Eight of these in each spray drone, 320 a year, hold the floor and roof plates of its electronics bay 45 mm apart. An M3 x 8 screw comes up through the 1.5 mm floor, and an M3 x 12 screw comes down through a cover bush and the roof, a stack of 6.45 mm; both plates have 3.4 mm holes, and each screw pulls with about 1 kN when tightened. The bay is sealed but may be damp.

Length is what matters here, since it sets the gap between the plates. I face 7 mm drawn 6061 bar to 45 mm and tap both ends M3, then anodise it.

The floor screw enters 6.5 mm and the roof screw 5.55 mm, so 8 mm of full thread takes either. The drill runs 2 mm further to clear the tap. The two holes leave over 23 mm of solid bar between them, and since both ends are alike the post can't go in upside down.

A 0.5 mm chamfer takes off the burr and leaves a 6 mm face. Round a 3.4 mm hole that is 19 mm² of contact, so 1 kN presses on the plate with about 52 MPa, which aluminium carries without sinking in.

The model, in OpenSCAD:

```openscad
// Frame post.

$fn = 96;

PITCH = [[3, 0.5], [4, 0.7], [5, 0.8], [6, 1]];
TAP_RUNOUT = 2; // a blind hole is drilled this far past its thread
LEAD_IN = 0.5;
BAY = 45;
POST_D = 7;
POST_TAP = 8;
eps = 0.01;

length = BAY;
d = POST_D;
foot = [3, POST_TAP];

// A blind tapped hole from z = 0 down, with its drilled run-out and point.
module tapped(d, depth) {
    r = (d - lookup(d, PITCH)) / 2;
    end = -depth - TAP_RUNOUT;
    rotate_extrude()
        polygon([
            [0, eps], [d / 2, eps], [d / 2, -depth],
            [r, -depth], [r, end], [0, end - r * 0.6]
        ]);
}

// A cylinder up from z = 0 with both rims chamfered.
module chamfered_cylinder(d, h, c) {
    rotate_extrude()
        polygon([
            [0, 0], [d / 2 - c, 0], [d / 2, c],
            [d / 2, h - c], [d / 2 - c, h], [0, h]
        ]);
}

difference() {
    chamfered_cylinder(d, length, LEAD_IN);
    rotate([180, 0, 0]) tapped(foot[0], foot[1]);
    translate([0, 0, length]) tapped(3, POST_TAP);
}
```
